The hollow lever of a chain hoist needs closing at the back, round the gear that it turns, by a part that also carries the lever's rear bearing: a collar with an 83 mm spigot and an 87 mm shoulder behind. Inside the lever the walls stand 61.7 mm behind the pivot, 86.6 mm to each side and about 89 mm apart along the arm, and their edge ends 1 mm forward of this part's rear face. A 12 mm selector shaft, 74.5 mm along the arm, puts half of a 4.7 kN pawl thrust on it; M8 bolts join it to the lever, whose bolt holes lie 67 mm to each side of the pivot and whose tapped spacers lie 128 mm along and 27 mm to each side. The brake's housing passes 0.2 mm behind near the collar and 2.2 mm behind out to a radius of 89 mm, and 6,000 a year are used outdoors by gloved hands.

The housing passes too close for bolt heads near the pivot. The places 67 mm to each side therefore have no holes: tapped spacers are welded on there, and the bolts come from the lever's front. The other two points lie 131 mm from the pivot, outside the housing's reach, so they get 9 mm holes for bolts from behind.

The plate is a shallow tray, 10 mm deep, drawn from 2.5 mm DC01. Its rim stiffens it and reaches 9 mm into the lever, with 0.9 mm of gap all round. The cut edge faces into the lever, away from the hand, so it gets no chamfer. The plate ends 152 mm along the arm, just past the rear bolts.

An 83 mm hole takes the collar, which can be rolled over against the sheet. The selector's 12.2 mm hole bears with 2,350 N / (12 × 2.5 mm²) = 78 MPa, well within mild steel. Inside radii are 5 mm, two thicknesses, for drawing.

The part in CadQuery (millimetres):

```python
"""Back plate."""

import math
import cadquery as cq

SHEET = 2.5
BACK_DEPTH = 10
COLLAR_SEAT = 83
LEVER_HEAD = [(-82, 0, 63), (-1, 101, 22), (48, 47, 60)]
BACK_HALF = LEVER_HEAD + [(155, 46.6, 18)]
REAR_BOLTS = [(128, 27), (128, -27)]
SELECTOR_X = 74.5
SELECTOR_SHAFT = 12


def both(half):
    """Corners on one side of an axis, and their mirror images."""
    other = [(x, -y, r) for x, y, r in half]
    return [*half, *(c for c in other[::-1] if c not in half)]


def outline(corners, z):
    """A polygon of corners (x, y, radius), at height z."""
    points, ends = [cq.Vector(x, y) for x, y, _ in corners], []
    for corner, before, at, after in zip(corners, points[-1:] + points, points, points[1:] + points):
        a, b, radius = (before - at).normalized(), (after - at).normalized(), corner[2]
        cut = radius / math.tan(a.getAngle(b) / 2)
        ends.append((at + a * cut, at + b * cut))
    wire = cq.Workplane("XY", origin=(0, 0, z)).moveTo(ends[-1][1].x, ends[-1][1].y)
    for start, end in ends:
        wire = wire.lineTo(start.x, start.y).tangentArcPoint((end.x, end.y), relative=False)
    return wire.close()


def tray(half, depth, inset):
    """The solid that a lever shell is drawn over or into, floor down."""
    return (
        outline(both(half), inset[1])
        .offset2D(-sum(inset))
        .extrude(depth - inset[1])
        .faces("<Z")
        .edges()
        .fillet(3 * SHEET - inset[1])
    )


SELECTOR_HOLE = (SELECTOR_SHAFT + 0.2, [(SELECTOR_X, 0)])
BACK_HOLES = [(COLLAR_SEAT, [(0, 0)]), SELECTOR_HOLE, (9, REAR_BOLTS)]


def back_plate_side(inside):
    return tray(BACK_HALF, BACK_DEPTH + inside, (SHEET + 0.9, SHEET * inside))


result = back_plate_side(False).cut(back_plate_side(True))
for d, places in BACK_HOLES:
    result = result.cut(cq.Workplane("XY").pushPoints(places).circle(d / 2).extrude(BACK_DEPTH))
```
